Design the short link between elbow and wrist of a small arm that winds cotton candy.

Datum: elbow axis and the link's back face; the wrist axis is parallel, 100 mm along x.

1. Elbow: an 8 mm shaft with a 3 mm wide key, 12 mm long with round ends, 1.2 mm proud. It carries 2.2 N m steadily and 7 N m at peak.
2. A 31 mm cap on the front is held by three M3 screws on an 11 mm radius, at 60°, 180° and 300°.
3. Wrist: two bearings, 8 x 16 x 5 mm. Their gearbox bolts on from behind, with a 22 mm pilot 2 mm high and four M3 threads on a 15.5 mm radius at 45°.
4. A 4 mm home sensor passes through, 26 mm from the wrist axis at 165°. A 4 x 2 mm magnet sits in the back, 26 mm from the elbow axis at 20°.
5. Neighbouring links run 1 mm away on both faces.

Airborne sugar; wiped daily. 300 a year.

The wrist end sets the thickness: 2 mm for the pilot, 10 mm for two bearings and a 2 mm lip to stop them make 14 mm. The whole link keeps that thickness, so it is a flat bar that wipes clean.

It is milled from 6061 plate, with both bores in one set-up so that the axes stay parallel. The keyway is broached through. At 7 N m the key presses with 7 / 0.004 = 1,750 N on 1.2 x 9 mm, about 160 MPa; 6061-T6 yields near 276.

The wrist end has a 20 mm radius, which leaves 1.5 mm outside the counterbores that sink the gearbox screws below the front face. The elbow end needs only 17 mm to back the 31 mm cap, so the sides taper. The magnet has a blind pocket and the sensor a through hole. Paint keeps off the masked bores.

The part in build123d (millimetres):

```python
"""Forearm."""

import math
from collections import namedtuple
from build123d import *

Z = Vector(0, 0, 1)
PITCH = {3: 0.5, 4: 0.7, 5: 0.8, 6: 1.0, 8: 1.25, 12: 1.75, 16: 1.5, 19: 1.0}
CLEAR = {3: 3.4, 4: 4.5, 5: 5.5, 6: 6.6, 8: 9.0, 12: 13.0}
Holes = namedtuple("Holes", "at way d depth cut through", defaults=("drill", False))


def ring_of(r, count, start=0.0, centre=(0, 0)):
    """Points spaced evenly on a circle."""
    turns = [math.radians(start + 360 * k / count) for k in range(count)]
    return [(centre[0] + r * math.cos(a), centre[1] + r * math.sin(a)) for a in turns]


def level(points, z):
    return [(x, y, z) for x, y in points]


def middle(span):
    return (span[0] + span[1]) / 2


def size(span):
    return span[1] - span[0]


FORE_L = 100
UPPER_ANGLE = -57
FORE_ANGLE = 88
PILOT_H = 2
BEARING_LIP = 2
Bearing = namedtuple("Bearing", "name bore outside width split")
B688 = Bearing("688", 8, 16, 5, 10.6)
B608 = Bearing("608", 8, 22, 7, 12.5)
Motor = namedtuple("Motor", "square length pilot holes screw shaft shaft_l")  # NEMA 17 faces
ELBOW_MOTOR = Motor(42, 40, 22, 31, 3, 5, 20)
WRIST_MOTOR = Motor(42, 26, 22, 31, 3, 5, 20)
Pivot = namedtuple("Pivot", "bearing motor ratio gear_l pilot bolt_r bolt hub key key_l key_out end_screw washer brake")
ELBOW_PIVOT = Pivot(B608, ELBOW_MOTOR, 20, 52, 22, 15.5, 3, 14, 3, 12, 1.4, 3, 13, 39)
WRIST_PIVOT = Pivot(B688, WRIST_MOTOR, 10, 40, 22, 15.5, 3, 7.5, 3, 6, 1.4, 3, 13, 39)
carrier_t = lambda pivot: PILOT_H + 2 * pivot.bearing.width + BEARING_LIP
FORE_T = carrier_t(WRIST_PIVOT)
LINK_R, FORE_ROOT_R = 20, 17  # the links are plain bars, which wipe clean
SENSOR_D, SENSOR_ANGLE, MAGNET = 4, 165, (4, 2)
Cap = namedtuple("Cap", "d screw_r recess")
ELBOW_CAP = Cap(31, 11, 14)


def block(xs, ys, zs, mode=Mode.ADD):
    with Locations((middle(xs), middle(ys), middle(zs))):
        Box(abs(size(xs)), abs(size(ys)), abs(size(zs)), mode=mode)


def pierce(points, way, d, depth):
    """Round holes from each point along a way."""
    add([Solid.make_cylinder(d / 2, depth, Plane(Vector(p), z_dir=way)) for p in points], mode=Mode.SUBTRACT)


def drilled(*sets):
    """Cuts Holes. A blind thread has three pitches of tap drill under it, and a seat has a lead-in."""
    for h in sets:
        pierce(h.at, h.way, h.d, h.depth)
        if h.cut in ("bore", "ream") and h.d > 5:
            add([Solid.make_cone(h.d / 2 + 0.3, h.d / 2, 0.3, Plane(Vector(p), z_dir=h.way)) for p in h.at], mode=Mode.SUBTRACT)
        if h.cut == "tap" and not h.through:
            pierce(h.at, h.way, h.d - PITCH[h.d], h.depth + 3 * PITCH[h.d])


sensor_r = lambda pivot: pivot.motor.square / 2 + 5
counterbore = {3: (6, 3.5), 4: (7.5, 4.5), 5: (9.5, 5.5)}


def carrier_holes(pivot, x, sensor_angle):
    """Gearbox pilot, seat for two bearings with its lip, gearbox screws and home sensor."""
    t, bearing, bolts = carrier_t(pivot), pivot.bearing, ring_of(pivot.bolt_r, 4, 45, (x, 0))
    seats = [Holes([(x, 0, 0)], Z, bearing.outside - 3, t, "flat", True)]
    if pivot.pilot > bearing.outside:
        seats += [Holes([(x, 0, 0)], Z, pivot.pilot, PILOT_H, "bore"), Holes([(x, 0, PILOT_H)], Z, bearing.outside, 2 * bearing.width, "bore")]
    else:
        seats += [Holes([(x, 0, 0)], Z, bearing.outside, t - BEARING_LIP, "bore")]
    return seats + [Holes(level(bolts, 0), Z, CLEAR[pivot.bolt], t, through=True), Holes(level(bolts, t), -Z, *counterbore[pivot.bolt], "flat"),
                    Holes(level(ring_of(sensor_r(pivot), 1, sensor_angle, (x, 0)), 0), Z, SENSOR_D + 0.1, t, through=True)]


def hub_holes(pivot, t, magnet_angle, cap=None):
    """The keyed bore of a driven link, its home magnet, and the screws of its cap."""
    holes = [Holes([(0, 0, 0)], Z, pivot.bearing.bore, t, "ream", True), Holes(level(ring_of(sensor_r(pivot), 1, magnet_angle), 0), Z, MAGNET[0] + 0.1, MAGNET[1], "flat")]
    if cap:
        return holes + [Holes(level(ring_of(cap.screw_r, 3, 60), t), -Z, 3, 6, "tap")]
    return holes + [Holes([(0, 0, t)], -Z, pivot.washer + 1, t - pivot.hub, "flat")]


def keyway(pivot, t):  # for the key of the shaft that drives the link
    block((0, pivot.bearing.bore / 2 + pivot.key_out), (-pivot.key / 2, pivot.key / 2), (0, t), Mode.SUBTRACT)


ELBOW_MAGNET = SENSOR_ANGLE - (FORE_ANGLE - UPPER_ANGLE)
FORE_HOLES = hub_holes(ELBOW_PIVOT, FORE_T, ELBOW_MAGNET, ELBOW_CAP) + carrier_holes(WRIST_PIVOT, FORE_L, SENSOR_ANGLE)


def link_outline(length, root_r):
    """Two round ends and their tangents."""
    lean = math.degrees(math.asin((LINK_R - root_r) / length))
    root = [ring_of(root_r, 1, a)[0] for a in (90 + lean, 180, 270 - lean)]
    tip = [ring_of(LINK_R, 1, a, (length, 0))[0] for a in (270 - lean, 0, 90 + lean)]
    with BuildSketch() as shape:
        with BuildLine():
            ThreePointArc(*root)
            Line(root[2], tip[0])
            ThreePointArc(*tip)
            Line(tip[2], root[0])
        make_face()
    return shape.sketch


with BuildPart() as link:
    extrude(link_outline(FORE_L, FORE_ROOT_R), FORE_T, dir=Z)
    drilled(*FORE_HOLES)
    keyway(ELBOW_PIVOT, FORE_T)

result = link.part
```
